Design the turning core of a two-channel oil swivel, 80 a year. It passes 350 bar and up to 160 L/min in each line while turning endlessly at about 14 rpm.

Heights are from its lower face, which sits on a distributor block. The block has a recess 80 mm across and 5 mm deep in a 90 mm collar. Its oil ways, 16 mm, open at x = +18 (closing) and x = −18 (opening), each with a face seal. Two M10 screws come up at y = ±29 and reach in 17 mm. A 10 mm drive pin stands up 12 mm at (21, 21).

The swivel housing starts at 93 mm and has a 70 mm bore. Its seals bear at 123, 159 and 195 mm; its channels are at 141 (closing) and 177 mm (opening). A ball bearing, 60 × 78 × 10, lies from 202 to 212 mm and needs holding on the shaft. The cover's inside is at 221 mm.

Three high-pressure seals rub on this piece, so it is turned from 42CrMo4, then ground and hard-chromed to 69.92 mm for the 70 mm bore.

Two 16 mm galleries are drilled from the foot, to 149 and 185 mm, and 14 mm cross holes lead out to the channels. Drilling from below leaves the top closed, with no plugs. The wall outside a gallery is 9 mm, so 350 bar gives a mean stress of 35 × 16 / 18 = 31 MPa.

Cross holes that ended in sharp edges would cut the seals at assembly: the shaft enters the housing top first, so the upper hole passes the seals at 123 and 159 mm, and the lower one that at 123 mm. Both mouths are therefore rounded to 1 mm, and polished before the shaft is chromed.

The foot is 90 mm across for the screws and seals. A spigot 79.9 mm across and 6 mm long centres it in the 5 mm recess, so the faces at the seals meet and the collar stays 1 mm clear. The foot's shoulder ends 0.3 mm below the housing.

Above the last seal the shaft tapers a little, then steps down to a 60.02 mm bearing seat, a light press. A circlip groove starts at 212 mm, and the end at 219 mm clears the cover by 2 mm.

CAD program (build123d, mm):

```python
"""Spindle."""

import math
from build123d import *

BASE_Z = 1200
BASE_T = 25
SWIVEL_H = 109
SWIVEL_PILOT = 10
SPINDLE_D, SPINDLE_FOOT_D, SPINDLE_Z, SPINDLE_TOP, SPINDLE_PLAY = 70, 90, 1122, 1341, 0.08
CHANNEL_Z = (38, 74)
CHANNEL_X = 18
GALLERY_D = 16
GALLERY_PAST = 8
SWIVEL_BEARING, CIRCLIP = (60, 78, 10), (57, 68, 2)  # 61812; DIN 471 60
SPINDLE_SPIGOT_D, BLOCK_COLLAR, DRIVE_PIN, DRIVE_PIN_AT = 80, 5, (10, 24), (21, 21)  # the spigot centres the block; the pin clocks it and drives the spindle
BLOCK_SPINDLE_SCREWS = 29
PORT_D = 14
MOUTH_R = 1  # rounds the cross holes' mouths, which pass the seals at assembly; polished before chroming
PITCH = {3: 0.5, 6: 1, 8: 1.25, 10: 1.5, 12: 1.75, 16: 2, 20: 2.5, 24: 3}


def tan(degrees):
    return math.tan(math.radians(degrees))


def turned(*profile):
    """The half section (radius, z) of a round piece, ready to revolve."""
    return Face(Wire.make_polygon([(r, 0, z) for r, z in profile]))


def facing(at, way):
    """A place whose +z points out of a face."""
    return Location(Plane(origin=Vector(at), z_dir=Vector(way)))


def drilled(place, d, depth):
    """A blind hole with the drill's point, to subtract."""
    with BuildPart(mode=Mode.PRIVATE) as hole:
        revolve(turned((0, 1), (0, -depth - d / 2 / tan(59)), (d / 2, -depth), (d / 2, 1)), Axis.Z)
    return place * hole.part


def tapped(place, d, pitch, thread, depth):
    """A blind tapped hole: the thread, and the tap drill below it."""
    core = round(d - pitch, 1)
    with BuildPart(mode=Mode.PRIVATE) as hole:
        revolve(turned((0, 1), (0, -depth - core / 2 / tan(59)), (core / 2, -depth), (core / 2, -thread), (d / 2, -thread), (d / 2, 1)), Axis.Z)
    return place * hole.part


def groove(r, spec):
    """The corners of a groove in a face of radius r, in rising z."""
    d, start, width = spec
    return [(r, start), (d / 2, start), (d / 2, start + width), (r, start + width)]


BASE_TOP = BASE_Z + BASE_T
SWIVEL_BEARING_Z = SWIVEL_H - SWIVEL_BEARING[2]
SPINDLE_L, SPINDLE_SHOULDER = SPINDLE_TOP - SPINDLE_Z, BASE_TOP - SWIVEL_PILOT - SPINDLE_Z - 0.3
SPINDLE_CLIP = (CIRCLIP[0], BASE_TOP + SWIVEL_H - SPINDLE_Z, CIRCLIP[2] + 0.15)
GALLERIES = [(side, BASE_TOP + z - SPINDLE_Z) for side, z in zip((1, -1), CHANNEL_Z)]  # closing, opening
SPINDLE_R, SPINDLE_SEAT_R, SPINDLE_SEAT = (SPINDLE_D - SPINDLE_PLAY) / 2, (SWIVEL_BEARING[0] + 0.02) / 2, BASE_TOP + SWIVEL_BEARING_Z - SPINDLE_Z
SPINDLE_FOOT = [(SPINDLE_SPIGOT_D / 2 - 1.05, 0), (SPINDLE_SPIGOT_D / 2 - 0.05, 1), (SPINDLE_SPIGOT_D / 2 - 0.05, BLOCK_COLLAR + 1), (SPINDLE_FOOT_D / 2, BLOCK_COLLAR + 1)]
DRIVE_HOLE = (DRIVE_PIN[0] + 0.2, DRIVE_PIN[1] / 2 + 2)
SPINDLE_PROFILE = [(SPINDLE_FOOT_D / 2, SPINDLE_SHOULDER), (SPINDLE_R, SPINDLE_SHOULDER), (SPINDLE_R, SPINDLE_SEAT - 4),
                   (SPINDLE_R - 2, SPINDLE_SEAT), (SPINDLE_SEAT_R, SPINDLE_SEAT), (SPINDLE_SEAT_R, SPINDLE_L - 2), (SPINDLE_SEAT_R - 1, SPINDLE_L)]

with BuildPart() as part:
    # The profile starts on +y, so that the surface's seam stays clear of the mouths
    revolve(Rot(0, 0, 90) * turned((0, 0), *SPINDLE_FOOT, *SPINDLE_PROFILE[:-2], *groove(SPINDLE_SEAT_R, SPINDLE_CLIP), *SPINDLE_PROFILE[-2:], (0, SPINDLE_L)), Axis.Z)
    for side, z in GALLERIES:
        add(drilled(facing((side * CHANNEL_X, 0, 0), (0, 0, -1)), GALLERY_D, z + GALLERY_PAST), mode=Mode.SUBTRACT)
        add(drilled(facing((side * SPINDLE_R, 0, z), (side, 0, 0)), PORT_D, SPINDLE_R - CHANNEL_X), mode=Mode.SUBTRACT)
        add(tapped(facing((0, side * BLOCK_SPINDLE_SCREWS, 0), (0, 0, -1)), 10, PITCH[10], 20, 25), mode=Mode.SUBTRACT)
    add(drilled(facing(DRIVE_PIN_AT, (0, 0, -1)), *DRIVE_HOLE), mode=Mode.SUBTRACT)
    fillet([e for e in part.edges().filter_by(GeomType.BSPLINE) if abs(e.center().X) > SPINDLE_R - 1], MOUTH_R)

result = part.part
```
